Please close the rear opening of the bevel gear room in a robot's wrist. The opening is a 34 mm bore in a flat milled face. Two M4 threads lie on a 44 mm circle round it, opposite each other, in line with the wrist's height.

The wrist swings inside a fork, and the fork's wall passes 27.6 mm from the bore's axis on one side, so nothing may reach further out than that. The room is packed with grease, which must stay in when the wrist tips over. Fitters also need a grease port here, closed by an M6×8 screw. Outside there is welding spatter. The gears are set and inspected through this opening, so it has to open easily. We need 2,000 a year.

There is no pressure and hardly any load, so the size follows from the screws and the fork. Button heads of M4 on a 44 mm circle reach 51.6 mm across. The fork allows 55.2 mm. A 54 mm flange covers the heads and clears the wall by 0.6 mm.

The flange is 3 mm thick, and a spigot 3 mm long centres it in the bore; without that, play in the screw holes would take 0.25 mm of that gap. Together they give 6 mm of metal in the middle, where the M6 grease port is tapped right through. A thin plate would have needed a boss for it.

It is turned from 6061-T6 bar, drilled and painted. Liquid gasket on the flat face seals it, so it needs no groove, and two screws free it.

CAD program (build123d, mm):

```python
"""Gear cap. z runs along the bore's axis into the gear room, and the milled face lies at z = -42; y is the wrist's height."""

import math
from typing import NamedTuple
from build123d import *

LEAD_IN = 0.5
PLAY = 0.02  # comes off a spigot or shaft that slides into its seat
PITCH = {3: 0.5, 4: 0.7, 5: 0.8, 6: 1.0, 8: 1.25, 10: 1.5, 16: 2.0}
CLEARANCE = {3: 3.4, 4: 4.5, 5: 5.5, 6: 6.6, 8: 9, 10: 11, 16: 18}
COUNTERBORE = {3: 6.5, 4: 8, 5: 10, 6: 11, 8: 15, 10: 18, 16: 30}
KEY = 3
KEY_WAY = 1.4


def up(z):
    return Pos(0, 0, z)


def polar(radius, angle):
    return radius * math.cos(math.radians(angle)), radius * math.sin(math.radians(angle))


def ring(diameter, count, start=0.0, step=None):
    return [polar(diameter / 2, start + k * (step or 360 / count)) for k in range(count)]


def corners(*points):
    """The circles (u, v, r) in the corners of an anticlockwise polygon of (u, v, radius); r is negative in a hollow corner."""
    circles = []
    for before, (u, v, r), after in zip(points[-1:] + points[:-1], points, points[1:] + points[:1]):
        here = Vector(u, v)
        a, b = (Vector(before[:2]) - here).normalized(), (Vector(after[:2]) - here).normalized()
        centre = here + (a + b) * (r / abs(a.cross(b).Z))
        circles.append((centre.X, centre.Y, math.copysign(r, b.cross(a).Z)))
    return circles


def oblong(u0, u1, v0, v1, r=0.0):
    return corners((u0, v0, r), (u1, v0, r), (u1, v1, r), (u0, v1, r))


def contour(circles, inset=0.0):
    """The outline of arcs and tangents that runs anticlockwise round circles (u, v, r)."""
    rounds = [(Vector(u, v), r - inset) for u, v, r in circles]
    if len(rounds) == 1:
        return Wire.make_circle(rounds[0][1], Plane(rounds[0][0]))
    pairs = list(zip(rounds, rounds[1:] + rounds[:1]))
    ways = [math.atan2((b - a).Y, (b - a).X) + math.asin((ra - rb) / (b - a).length) for (a, ra), (b, rb) in pairs]
    edges = []
    for ((a, ra), (b, rb)), come, go in zip(pairs, ways[-1:] + ways[:-1], ways):
        sweep = (go - come) % math.tau if ra > 0 else -((come - go) % math.tau)
        first, middle, last = (Vector(math.sin(t), -math.cos(t)) for t in (come, come + sweep / 2, go))
        if abs(ra) > 1e-6:
            edges.append(Edge.make_three_point_arc(a + first * ra, a + middle * ra, a + last * ra))
        edges.append(Edge.make_line(a + last * ra, b + last * rb))
    return Wire(edges)


def level(axis, at):
    """The sketch plane across an axis: (y, z) across x, (x, z) across y, (x, y) across z."""
    return {"x": Plane.YZ.offset(at), "y": Plane.XZ.offset(-at), "z": Plane.XY.offset(at)}[axis]


def pad(axis, circles, start, end, edge=(0, 0), draft=0.0, inset=0.0):
    """An outline drawn along an axis, narrowing by draft toward its end; edge: the radii at its start and end."""
    first = level(axis, start) * contour(circles, inset)
    if draft:
        solid = Solid.make_loft([first, level(axis, end) * contour(circles, inset + draft * abs(end - start))], ruled=True)
    else:
        solid = Solid.extrude(Face(first), level(axis, end).origin - level(axis, start).origin)
    for at, radius in zip((start, end), edge):
        if radius:
            rim = [e for e in solid.edges() if all(abs(tuple(e @ t)["xyz".index(axis)] - at) < 1e-4 for t in (0, 0.5, 1))]
            solid = solid.fillet(radius, rim)
    return solid


class Turned(NamedTuple):
    """A piece of revolution from z = start: its steps outside and inside, each (diameter, z at which it ends)."""
    start: float
    outside: list
    inside: list = []
    chamfer: float = LEAD_IN
    taper: tuple = ()  # in place of the outside's first chamfer: how much smaller it starts across, and its length

    @property
    def end(self):
        return self.outside[-1][1]

    def side(self, inner):
        """The points (r, z) along the outside or the bore, with each proud corner chamfered."""
        steps, sign = (self.inside, -1) if inner else (self.outside, 1)
        if not steps:
            return [(0, self.start), (0, self.end)]
        other = self.outside if inner else self.inside or [(0, 0)]
        radii = [other[0][0] / 2, *(d / 2 for d, _ in steps), other[-1][0] / 2]
        stations, points = [self.start, *(z for _, z in steps)], []
        for before, r, after, z0, z1 in zip(radii, radii[1:], radii[2:], stations, stations[1:]):
            c0, c1 = (min(self.chamfer, (z1 - z0) / 4, max(sign * (r - beside), 0) / 3) * (r >= 4 or not inner) for beside in (before, after))
            points += [(r - sign * c0, z0), (r, z0 + c0)] if c0 else [(r, z0)]
            points += [(r, z1 - c1), (r - sign * c1, z1)] if c1 else [(r, z1)]
        if self.taper and not inner:
            points[:2] = [(radii[1] - self.taper[0] / 2, self.start), (radii[1], self.start + self.taper[1])]
        return points

    def section(self):
        return Face(Wire.make_polygon([(r, 0, z) for r, z in self.side(False) + self.side(True)[::-1]]))


def tube(bore, outside, start, end, chamfer=0.0):
    return Turned(start, [(outside, end)], [(bore, end)] if bore else [], chamfer)


class Cut(NamedTuple):
    """A machined feature, sunk from the plane of place along its -z, at each of spots."""
    kind: str  # drill, tap, ream, sink (flat-bottomed), pocket (round), seat (a round fit), groove (a ring), slot, face
    place: Location
    d: float
    depth: float
    spots: list = [(0, 0)]
    above: float = 0.0  # metal that stands over that plane
    cored: float = 0.0  # the diameter that is open before
    length: float = 0.0  # of a slot (between centres) or a face, along x; the width of a groove
    through: bool = False

    @property
    def drilled(self):
        """How deep the drill goes before a tap or reamer."""
        return self.depth + (0 if self.through else 2.5 * PITCH[self.d] if self.kind == "tap" else 1 if self.kind == "ream" else 0)

    @property
    def drill(self):
        return self.d - (PITCH[self.d] if self.kind == "tap" else 0.2 if self.kind == "ream" else 0)

    def solids(self):
        r, top = self.d / 2, self.above
        if self.kind == "face":
            shape = pad("z", oblong(-self.length / 2, self.length / 2, -r, r), -self.depth, top)
        elif self.kind == "slot":
            shape = pad("z", [(-self.length / 2, 0, r), (self.length / 2, 0, r)], -self.depth, top)
        elif self.kind == "groove":
            shape = Solid.revolve(tube(self.d - self.length, self.d + self.length, -self.depth, top).section(), 360, Axis.Z)
        else:
            wall = [(r + 3 * LEAD_IN, top), (r + 3 * LEAD_IN, 0), (r + LEAD_IN, 0), (r, -LEAD_IN)][0 if top else 2:] if self.kind == "seat" else [(r, top)]
            wall.append((r, -self.depth))
            if self.drilled > self.depth:
                r = self.drill / 2
                wall += [(r, -self.depth), (r, -self.drilled)]
            point = r * math.tan(math.radians(20)) * (self.kind in ("drill", "tap", "ream") and not self.through)
            shape = Solid.revolve(Face(Wire.make_polygon([(x, 0, z) for x, z in [(0, top), *wall, (0, -self.drilled - point)]])), 360, Axis.Z)
        return [shape.moved(self.place * Pos(*spot)) for spot in self.spots]


def chips(cuts):
    """All that the cuts take away."""
    return [solid for cut in cuts for solid in cut.solids()]


class Screws(NamedTuple):
    """A pattern of screws; grip is the length from under the head to where the thread begins."""
    size: int
    length: int
    grip: float
    spots: list = [(0, 0)]
    standard: str = "ISO4762"

    @property
    def flipped(self):
        """The pattern as seen from its other side."""
        return self._replace(spots=[(u, -v) for u, v in self.spots])

    def holes(self, seat, depth=None, sunk=0.0, above=0.0):
        """Clearance holes under the heads' seat, counterbored where that lies sunk in the piece."""
        hole = Cut("drill", seat, CLEARANCE[self.size], depth or self.grip, self.spots, above, through=True)
        return [Cut("sink", seat * up(sunk), COUNTERBORE[self.size], sunk, self.spots), hole] if sunk else [hole]

    def taps(self, mouth, through=0.0, above=0.0):
        return [Cut("tap", mouth, self.size, through or self.length - self.grip + 2 * PITCH[self.size], self.spots, above, through=bool(through))]


def keyway(bore, start, end, width=KEY, depth=KEY_WAY):
    return pad("z", oblong(0, bore / 2 + depth, -width / 2, width / 2), start, end)


GREASE_PLUG = Screws(6, 8, 0)
CAP_FACE = -42
GEAR_CAP = Turned(CAP_FACE - 3, [(54, CAP_FACE), (34 - PLAY, CAP_FACE + 3)])
GEAR_CAP_SCREWS = Screws(4, 10, 3, ring(44, 2, 90), "ISO7380")
GEAR_CAP_CUTS = [*GEAR_CAP_SCREWS.holes(up(CAP_FACE)), *GREASE_PLUG.taps(up(GEAR_CAP.end), 6)]
shape = GEAR_CAP
cuts = GEAR_CAP_CUTS
teeth = None
broached = None

with BuildPart() as piece:
    revolve(shape.section(), Axis.Z)
    if cuts:
        add(chips(cuts), mode=Mode.SUBTRACT)
    if broached:
        add(keyway(*broached), mode=Mode.SUBTRACT)
    if teeth:
        add(teeth.gaps(), mode=Mode.SUBTRACT)

result = piece.part
```
